- A feeler near the bow of a floating pool robot. Lowered by hand, it meets a shallow step before the hull rides onto it.
- Datum: the rod's own axis; heights from the keel, rod raised; mm.
- Travel: 54 down, in two steps of 27. Raised, its tip stays at least 10 above the keel; lowered, it must reach 40 below.
- Guide: an acetal socket from z 132 to 200, bore 20.3 at its lower end, with a flat 6.65 aft of the axis. Below it, a looser sleeve steadies the rod down to z 88.
- Detent: a spring plunger with a 3 mm ball and 0.9 stroke, from ahead at z 143.
- Stop: a fixed 2.9 mm screw from aft at z 143, its point on the axis. It must limit both ends of travel.
- Load: the drives can press the tip aft with 20 N.
- Sun and pool water. 40,000 a year.

Pressed with 20 N when fully lowered, the rod bends over 130 mm from tip to sleeve: 2.6 N·m. A solid 20 mm bar would carry that, but so thick a moulding sinks and cools slowly. So it is injection moulded in ASA with pockets from the back, which leave a 3 mm front wall and 2.5 mm webs. The weakest section has a modulus of about 300 mm³, so the stress is 9 MPa, well within ASA's strength.

The flat at the back, 6.5 mm from the axis, keeps it from turning. The top pocket doubles as the stop: it is 56.9 mm long, the travel plus the screw's 2.9 mm, so the screw meets a web at each end.

Three 120° dimples in front, 27 mm apart, take the ball, and their slopes let a firm pull lift it out. Two wider hollows mark the lower front. The rod is 190 mm long, from z 12 to 202. The mould parts along its length.

The model, in CadQuery:

```python
"""Rod."""

import math
import cadquery as cq

DRAFT = 1
COVE = 1.25
SCREW_D = 2.9
ROD_D = 20
ROD_Z = 12
ROD_TOP = 202
ROD_STEP = 27
ROD_MARK_Z, ROD_MARK_D = 35, 6
ROD_FLAT, ROD_POCKET, ROD_TRAVEL = 6.5, 12, 2 * ROD_STEP  # flat and pockets at the back
DETENT_Z = 143
PLUNGER_BALL = 3
PLUNGER_STROKE = 0.9
PLUNGER_GAP = 0.2


def tan(degrees):
    return math.tan(math.radians(degrees))


def peg(start, end, d, draft=DRAFT):
    """A round boss or hole, d across at its start, that narrows by the draft toward its end."""
    way = cq.Vector(*end) - cq.Vector(*start)
    cone = cq.Solid.makeCone(d / 2, d / 2 - way.Length * tan(draft), way.Length, cq.Vector(*start), way)
    return cq.Workplane(obj=cone)


def across(outline, x):
    """An outline in y and z, drawn along x to both sides."""
    return cq.Workplane("YZ").polyline(outline).close().extrude(x, both=True)


def rod_section(d, flat):
    """Round, with a flat at the back that keeps the rod from turning."""
    x = math.sqrt((d / 2) ** 2 - flat**2)
    return cq.Workplane("XY", origin=(0, 0, ROD_Z)).moveTo(-x, flat).threePointArc((0, -d / 2), (x, flat)).close()


def make_rod():
    """On its own axis, at its height in the robot."""
    r, web = ROD_D / 2, 2.5
    stop_low, stop_high = DETENT_Z - SCREW_D / 2, DETENT_Z + ROD_TRAVEL + SCREW_D / 2
    rod = rod_section(ROD_D, ROD_FLAT).extrude(ROD_TOP - ROD_Z).edges("%CIRCLE").chamfer(1)
    lean = (r + 1) * tan(DRAFT)
    rod = rod.intersect(
        across(
            [
                (0, ROD_Z),
                (r + 1, ROD_Z + lean),
                (r + 1, ROD_TOP - lean),
                (0, ROD_TOP),
                (-r - 1, ROD_TOP - lean),
                (-r - 1, ROD_Z + lean),
            ],
            ROD_D,
        )
    )

    # pockets from the back; the stop screw runs in the top one
    pitch = (stop_low - ROD_Z - web) / 4
    pockets = [(ROD_Z + web + k * pitch, ROD_Z + (k + 1) * pitch) for k in range(4)] + [(stop_low, stop_high)]
    section = (
        cq.Sketch()
        .polygon(
            [
                (-ROD_POCKET / 2, r),
                (0.3 - ROD_POCKET / 2, 3 - r),
                (ROD_POCKET / 2 - 0.3, 3 - r),
                (ROD_POCKET / 2, r),
                (-ROD_POCKET / 2, r),
            ]
        )
        .vertices("<Y")
        .fillet(ROD_POCKET / 2 - 1)
    )
    for z0, z1 in pockets:
        pocket = (
            cq.Workplane("XY")
            .placeSketch(section)
            .extrude(ROD_TOP)
            .intersect(across([(ROD_FLAT, z0), (ROD_FLAT, z1), (-r, z1 - lean), (-r, z0 + lean)], r))
        )
        # round the ends along the walls and floor, not at the mouth
        pocket = pocket.faces("<Z or >Z").edges("not(>Y)").fillet(COVE)
        rod = rod.cut(pocket)

    for z in range(ROD_MARK_Z, ROD_MARK_Z + 2 * ROD_STEP, ROD_STEP):
        rod = rod.cut(peg((0, -r - 0.5, z), (0, 1.5 - r, z), ROD_MARK_D, 8))

    # 120 degree dimples for the plunger's ball
    deep = PLUNGER_BALL / 2 / math.sin(math.radians(60)) - PLUNGER_BALL / 2 + PLUNGER_STROKE - PLUNGER_GAP
    for z in range(DETENT_Z, DETENT_Z + ROD_TRAVEL + 1, ROD_STEP):
        rod = rod.cut(peg((0, -r - 0.5, z), (0, deep - r - 0.1, z), 2 * (deep + 0.5) * tan(60), 60))
    return rod


result = make_rod()
```
